We need the plate that cuts up and cools the arc in a 36 kA breaker. Eleven of them stand in a stack in each pole, 3 mm apart centre to centre, and the contact arm swings up past all of them.

Datum: middle of the stack's edge that faces the arm.
- Arm: 7.94 mm wide, on the centre line, reaching 14.5 mm into the stack.
- Side walls: two insulating boards, 1.5 mm thick and 26.5 mm deep, with inner faces 35.4 mm apart. They alone carry the plates. They can only be pierced with round 3.15 mm holes, with at least 2.8 mm of board between holes.
- Gas leaves at the far edge, between the plates.

The arc has to be drawn into the stack, away from the arm. The plates see arc heat for a few milliseconds and otherwise stand in dry indoor air for decades. One plate design for every position, please: the yearly need is 1.98 million.

Steel is the obvious choice, since the arc's own field pulls it into iron. I blank the plate from 1.52 mm DC01 and nickel plate it against rust. That leaves gaps of about 1.5 mm for arc and gas.

The arm needs a notch. Mine is 16 mm wide at the mouth, 12 mm at 16 mm depth, and then closes to a rounded point at about 20 mm. The arm's end keeps 2.2 mm of air on each side, and the narrowing draws the arc inward. Some 6 mm of solid steel remains behind.

Holes of 3.15 mm at 3 mm pitch would run into each other. So the two tabs on one side are offset by 5.6 mm from those on the other, and every second plate is turned over. The holes then alternate, with 2.85 mm or more of board between them.

Each tab is 3 mm wide, 3.4 mm across its corners, so the corners bite into the round holes and hold the stack together.

CAD program (CadQuery, mm):

```python
"""Splitter. Its tabs are staggered; every other plate is turned over."""

import cadquery as cq

SIDES = (-1, 1)
CHUTE = (150, 176.5)
CHUTE_HALF = 17.7
FIBRE_T = 1.5
TAB_PITCH = 5.6
THIN = 1.52


def plate(corners, thickness):
    """A polygon, in which a third number rounds that corner."""
    piece = cq.Workplane("XY").polyline([c[:2] for c in corners]).close().extrude(thickness)
    for x, y, radius in (c for c in corners if len(c) == 3):
        corner = cq.selectors.NearestToPointSelector((x, y, thickness / 2))
        piece = piece.edges("|Z").edges(corner).fillet(radius)
    return piece


def tab_heights(side):
    return [(CHUTE[1] - CHUTE[0]) / 2 + TAB_PITCH * (k + side / 2) for k in SIDES]


length, edges = CHUTE[1] - CHUTE[0], {}
for s in SIDES:
    edge, tip = s * CHUTE_HALF, s * (CHUTE_HALF + FIBRE_T)
    tabs = [c for h in tab_heights(s) for c in ((edge, h - 1.5), (tip, h - 1.5), (tip, h + 1.5), (edge, h + 1.5))]
    edges[s] = [(s * 6, 16, 3), (s * 8, 0, 1), (edge, 0, 1), *tabs, (edge, length, 1)]

result = plate([(0, 20.5, 1.5), *edges[1], *reversed(edges[-1])], THIN)
```
